Grease filters in a kitchen hood lean 30 degrees forward, and this part carries their feet and leads what drips off them to a gutter. The datum is the lower front edge of the first filters, which are 44.5 mm thick. A second row in cages starts 62 mm behind their front face, square to it, with feet 6 mm lower along the lean; together they weigh up to 10 kg. Side walls 1219 mm apart have slots of 20.3 × 1.5 mm, sloping with the filters' feet, centred 22 back and 12 up, and 77 back and 37 up. The rear wall is 101 back. The gutter's rear side stands 3 in front, its top about 1.5 below the datum. Filters are lifted out by hand for washing, must not slide forward, and reach 90 °C.

The feet are square to the lean, so the seats slope 30 degrees down to the front, and grease runs the same way. One 1.2 mm sheet of 304 stainless, laser cut and given four bends, makes both seats and the drip edge.

In front of the first filters the sheet turns level for 13.6 mm. Measured square to the seat, that ledge rises 13.6 × sin 30° = 6.8 mm and holds their feet; a filter lifts over it. A 6 mm step does the same for the cages.

The ledge reaches 11 mm past the gutter's rear side, so drips fall inside. At the back, a 20 mm upturn lies against the rear wall for a continuous weld. Tabs 20 mm wide locate the ends in the slots before welding.

The ledge and the step are level, so a film of grease stays on them and has to be wiped off.

The part in CadQuery (millimetres):

```python
"""Trough."""

import math
import cadquery as cq

T = 1.2
R = 1.5  # inside radius on the brake
LIP = 20  # height of the upturn at the rear wall
TENON_W = 20
HALF = 609.5
REAR = 1219
RACK_Y, RACK_Z, LEAN = 1118, 1995, 30  # the datum, the first filters' lower front edge, from the hood's front and the floor; their lean
FILTER_T = 44.5
FILTER_PLAY = 1.5
CAGE_GRIP = 16
CAGE_U = -6
CAGE_N = FILTER_T + FILTER_PLAY + CAGE_GRIP


def rack(n, u):
    """(y, z) of a point of the filter rack."""
    c, s = math.cos(math.radians(LEAN)), math.sin(math.radians(LEAN))
    return RACK_Y + n * c - u * s, RACK_Z + n * s + u * c


RACK_U = (0, -math.sin(math.radians(LEAN)), math.cos(math.radians(LEAN)))
TENONS = [rack(25, -T / 2), rack(85, CAGE_U - T / 2)]


def across(*points):
    """A folded sheet that runs along x; points are (y, z).

    One face follows the points and the metal lies on their left.
    """
    p = [cq.Vector(*q) for q in points]
    n = [cq.Vector(0, 0, 1).cross(b - a).normalized() for a, b in zip(p, p[1:])]
    mitres = [n[0], *[(a + b) / (1 + a.dot(b)) for a, b in zip(n, n[1:])], n[-1]]
    far = [q + m * T for q, m in zip(p, mitres)]
    sheet = cq.Workplane("YZ").polyline(p + far[::-1]).close().extrude(HALF, both=True)
    for k in range(1, len(p) - 1):
        inside, outside = (far[k], p[k]) if n[k - 1].cross(n[k]).z > 0 else (p[k], far[k])
        for corner, radius in ((inside, R), (outside, R + T)):
            edge = cq.selectors.NearestToPointSelector((0, corner.x, corner.y))
            sheet = sheet.edges(edge).fillet(radius)
    return sheet


def on_rear(u, y=REAR):
    """The n at which a line of the rack meets the rear wall, or another upright plane at y."""
    return (y - rack(0, u)[0]) / math.cos(math.radians(LEAN))


LEDGE_Z = rack(-0.5, 0)[1]
TREADS = [rack(CAGE_N - 0.5, CAGE_U), rack(CAGE_N - 0.5 + CAGE_U / math.tan(math.radians(LEAN)), 0), rack(-0.5, 0)]

back = rack(on_rear(CAGE_U, REAR - T), CAGE_U)
trough = across((back[0], back[1] + LIP), back, *TREADS, (RACK_Y - 14, LEDGE_Z))

# Tabs at both ends of the sheet
for y, z in TENONS:
    plane = cq.Plane(origin=(0, y, z), xDir=(1, 0, 0), normal=RACK_U)
    trough = trough.union(cq.Workplane(plane).box(2 * (HALF + T), TENON_W, T))

result = trough
```
